The cast body of a small bench instrument is open at the front, and this part closes it to keep dust off the greased slides inside, comes off for regreasing, and offers a flat field for the maker's name. With the opening's centre as datum, the opening is 108.7 mm wide and 56 mm high with its corners cut off at 45° by 9 mm, four M3 threads 7.5 mm deep lie at ±53.5 mm across and ±27 mm up, and the flat face around them is 66 mm high and at least 119 mm wide, with 6 mm corner radii. A hundred a year are needed, for a dry room at 18 to 28 °C where isopropanol is used, and a hand carrying the instrument may push on the middle with its whole weight, 30 N.

This is a flat cover, so it can be cut from sheet without any tooling, which suits 100 a year. I laser cut it from 5052-H32 aluminium, which needs no paint indoors, and brush the face.

At 118.5 × 65 mm it overlaps the opening by at least 4.5 mm all round and stays about 0.5 mm inside the flat face at top and bottom, so no edge hangs over the body's rounding. The 5.5 mm corner radius follows the face's 6 mm one.

The sheet is 1.5 mm thick. With its edges resting on the body, a 30 N push at the middle bends it by about 0.18 × 30 × 56² / (70,000 × 1.5³) = 0.07 mm. An M3 × 8 screw then reaches 6.5 mm into the 7.5 mm thread and does not bottom.

The four holes are 3.4 mm, which gives the screws 0.2 mm of room all round for errors in the tapped positions.

The model, in build123d:

```python
"""Nameplate."""

from build123d import *

CLEAR = {2.5: 2.9, 3: 3.4, 4: 4.5}
BOX_Z = 18
DECK_Z = 86
AXIS_Z = (BOX_Z + DECK_Z) / 2
COVER_HOLES = [(x, AXIS_Z + z) for z in (27, -27) for x in (-53.5, 53.5)]
PLATE_W, PLATE_H, PLATE_R, PLATE_T = 118.5, 65, 5.5, 1.5

with BuildPart() as plate:
    with BuildSketch():
        RectangleRounded(PLATE_W, PLATE_H, PLATE_R)
    extrude(amount=PLATE_T)
    with Locations(*[(x, z - AXIS_Z) for x, z in COVER_HOLES]):
        Hole(CLEAR[3] / 2)

result = plate.part
```
